- Open box that holds the motor and gears which turn a toy's turret. A flat lid closes it, and it hangs under the deck. 100,000 a year.
- Datum: the output axis at the lid's face; x along the gear train, z up.
- Output pin: 2 mm, held above by the deck. Round it a spring, 4 mm inside and 5 outside, pushes up with 5.3 N from z = -15.2. A 20.8 mm wheel turns above the spring.
- Gear pins: 2 mm, 18 long, at x = 12.5 and 23, from z = -15.2. Their 16.8 mm gears need the room from z = -9.7 up.
- Motor: 20.1 x 15.1 x 25 mm, axis along y at x = 33.4, z = -7.65, front at y = -10, boss 6.1 mm. Wires leave at its back. A worm on its shaft, 6 mm across and 12 long, drives the gear at x = 23.
- Deck posts: (-2, -16), (48.5, 5), (18.4, -32).
- Leads pass under the case below z = -17. One pair runs along y beside it, at x = -16.2, and reaches up to z = -8.9.
- The teeth push the output pin sideways with 5 N.

Everything should drop in from above, so the case is a tray with its rim at the lid. ABS is stiff enough for these few newtons and moulds with a straight pull.

The depth comes from the motor: 15.2 mm inside for 15.1 mm across its flats, so floor and lid stop it from turning. With a 1.4 mm floor the case ends at z = -16.6, just above the leads. Side walls of 1.5 mm leave 20.45 mm for the can. A rib with an open notch centres the boss, and two short ribs behind the can take the worm's thrust. The back wall is cut down for the wires.

Two 4.4 mm pillars hold the gear pins and carry the gears at the right height. The output pin stands in a boss 3.9 mm wide and 3 mm high, which also centres the spring.

Three 2 mm lugs lie under the deck posts, with the lid between. Two deeper ones, 7 mm, take screws from the lid, so the spring can't open the case before it is mounted.

The model, in CadQuery:

```python
"""Turret drive case. The output axis is at x = y = 0; the lid's face, the brief's z = 0, lies at z = 64 here."""

import math
import cadquery as cq

WALL = 1.4
DRAFT = 1
CORE_DRAFT = 0.6  # walls, ribs, bosses and bores
PILOT_D = 2.08
CLEAR_D = 2.9
BOSS_D = 5.4
EAR, EAR_BOSS_H = 2, 7  # lugs under screw heads, and those that take the thread
MOTOR_FLATS = 15.1
MOTOR_L = 25
MOTOR_BOSS_D = 6.1
MODULE = 0.5
SHIFT = 0.25
WHEEL_TEETH, PINION_TEETH, BIG_TEETH = 32, 10, 40
GEAR_SPAN, BIG_SPAN = (MODULE * n / 2 for n in (PINION_TEETH + WHEEL_TEETH, PINION_TEETH + BIG_TEETH))
STACK = 9.6
PIN_D = 2
PIN_SEAT_D = 2.04
END_PLAY = 0.25
CASE_WALL = 1.5
SLEW_GEARS_X = (BIG_SPAN, BIG_SPAN + GEAR_SPAN)
WORM_D = 5  # at the pitch line; 6 over the thread
WORM_X = SLEW_GEARS_X[1] + MODULE * (WHEEL_TEETH / 2 - SHIFT) + WORM_D / 2 + 0.05
SLEW_FLOOR_Z, SLEW_LID_Z, SLEW_MOTOR_Y = 48.8, 64, -10
SLEW_STACK_Z, SLEW_MOTOR_Z = SLEW_LID_Z - STACK - 0.1, SLEW_FLOOR_Z + MOTOR_FLATS / 2
SLEW_PLAN = [(-12.7, -5.3), (-5.3, -12.7), (21.7, -12.7), (21.7, -42.5), (45.15, -42.5), (45.15, 12.7), (-5.3, 12.7), (-12.7, 5.3)]
SLEW_SCREWS = [(-2, -16), (48.5, 5), (18.4, -32)]
SLEW_LID_SCREWS = [(-15.7, 0, 0), (12, -16, 90)]  # x, y and the way to the wall


def tan(degrees):
    return math.tan(math.radians(degrees))


def box_plan(x0, x1, y0, y1):
    return [(x0, y0), (x1, y0), (x1, y1), (x0, y1)]


def mitred(before, corner, after, by):
    """A corner moved to the left of both its edges."""
    a, b = ((cq.Vector(q) - cq.Vector(p)).normalized() for p, q in ((before, corner), (corner, after)))
    moved = cq.Vector(corner) + cq.Vector(0, 0, 1).cross(a + b) * (by / (1 + a.dot(b)))
    return moved.x, moved.y


def shrunk(outline, by):
    """An outline with its edges moved inward, or outward if by is negative."""
    turn = sum(a[0] * b[1] - b[0] * a[1] for a, b in zip(outline, outline[1:] + outline[:1]))
    return [mitred(outline[k - 1], p, outline[(k + 1) % len(outline)], math.copysign(1, turn) * by) for k, p in enumerate(outline)]


def prism(outline, start, end, draft=0):
    """An outline at height start, drawn to end; its sides lean in by the draft."""
    if not draft:
        return cq.Workplane("XY", origin=(0, 0, start)).polyline(outline).close().extrude(end - start)
    root, tip = ([cq.Vector(*p, height) for p in shrunk(outline, abs(height - start) * tan(draft))] for height in (start, end))
    sides = [[root[k - 1], root[k], tip[k], tip[k - 1]] for k in range(len(outline))]
    faces = [cq.Face.makeFromWires(cq.Wire.makePolygon(corners, close=True)) for corners in (root, tip, *sides)]
    return cq.Workplane(obj=cq.Solid.makeSolid(cq.Shell.makeShell(faces)))


def peg(d, root, tip, draft=CORE_DRAFT, at=(0, 0)):
    """A boss or core pin along Z, d across at its tip."""
    return (
        cq.Workplane("XZ", origin=(*at, 0))
        .polyline([(0, root), (d / 2 + abs(tip - root) * tan(draft), root), (d / 2, tip), (0, tip)])
        .close()
        .revolve(360, (0, 0, 0), (0, 1, 0))
    )


def rod(d, start, end, at=(0, 0)):
    return peg(d, start, end, 0, at)


def ear(at, toward, start, end, hole, reach=4):
    """A lug round a screw, which reaches a wall in the direction toward."""
    half = BOSS_D / 2 + 0.3
    lean = CORE_DRAFT if abs(end - start) > 3 else 0
    outline = [(-half, -half / 2), (-half / 2, -half), (reach, -half), (reach, half), (-half / 2, half), (-half, half / 2)]
    return (
        prism(outline, start, end, lean)
        .cut(peg(hole, end, start, -lean))
        .rotate((0, 0, 0), (0, 0, 1), toward)
        .translate((*at, 0))
    )


def open_notch(x, z, radius, top):
    """The outline of a seat that is open upward."""
    half = [(radius + (top - z) * tan(DRAFT), top), (radius, z - 0.4 * radius), (0.4 * radius, z - radius)]
    return [(x - a, b) for a, b in half] + [(x + a, b) for a, b in half[::-1]]


def slew_ears(start, end):
    return [ear(at, toward, start, end, CLEAR_D) for at, toward in zip(SLEW_SCREWS, (90, 180, 0))]


def slew_window():
    """Where the motor's wires leave."""
    back = SLEW_PLAN[3][1]
    return prism(box_plan(WORM_X - 8.7, WORM_X + 8.7, back - 1, back + 2), SLEW_LID_Z, SLEW_MOTOR_Z - 2, DRAFT)


def make_turret_drive_case():
    floor, top, face = SLEW_FLOOR_Z, SLEW_LID_Z, SLEW_MOTOR_Y
    near, far, tail = SLEW_PLAN[3][0], SLEW_PLAN[4][0], SLEW_MOTOR_Y - MOTOR_L - END_PLAY

    case = prism(SLEW_PLAN, top, floor - WALL, CORE_DRAFT)
    case = case.cut(prism(shrunk(SLEW_PLAN, CASE_WALL), top, floor, CORE_DRAFT))
    for rib in (
        (near - 0.5, far - 0.8, face, face + 1.4),
        (near + 0.8, near + 3.6, tail - 1.4, tail),
        (far - 3.6, far - 0.8, tail - 1.4, tail),
    ):
        case = case.union(prism(box_plan(*rib), floor, top, CORE_DRAFT))

    notch = open_notch(WORM_X, SLEW_MOTOR_Z, MOTOR_BOSS_D / 2 + 0.05, top)
    case = case.cut(cq.Workplane("XZ", origin=(0, face + 2, 0)).polyline(notch).close().extrude(3))
    case = case.cut(slew_window())

    for x in SLEW_GEARS_X:
        case = case.union(peg(4.4, floor, SLEW_STACK_Z - END_PLAY, at=(x, 0)).cut(peg(PIN_D, top, floor, at=(x, 0))))
    case = case.union(rod(3.9, floor, floor + 3).cut(rod(PIN_SEAT_D, floor, top)))

    for lug in slew_ears(top - EAR, top):
        case = case.union(lug)
    for x, y, toward in SLEW_LID_SCREWS:
        case = case.union(ear((x, y), toward, top, top - EAR_BOSS_H, PILOT_D))
    return case


result = make_turret_drive_case()
```
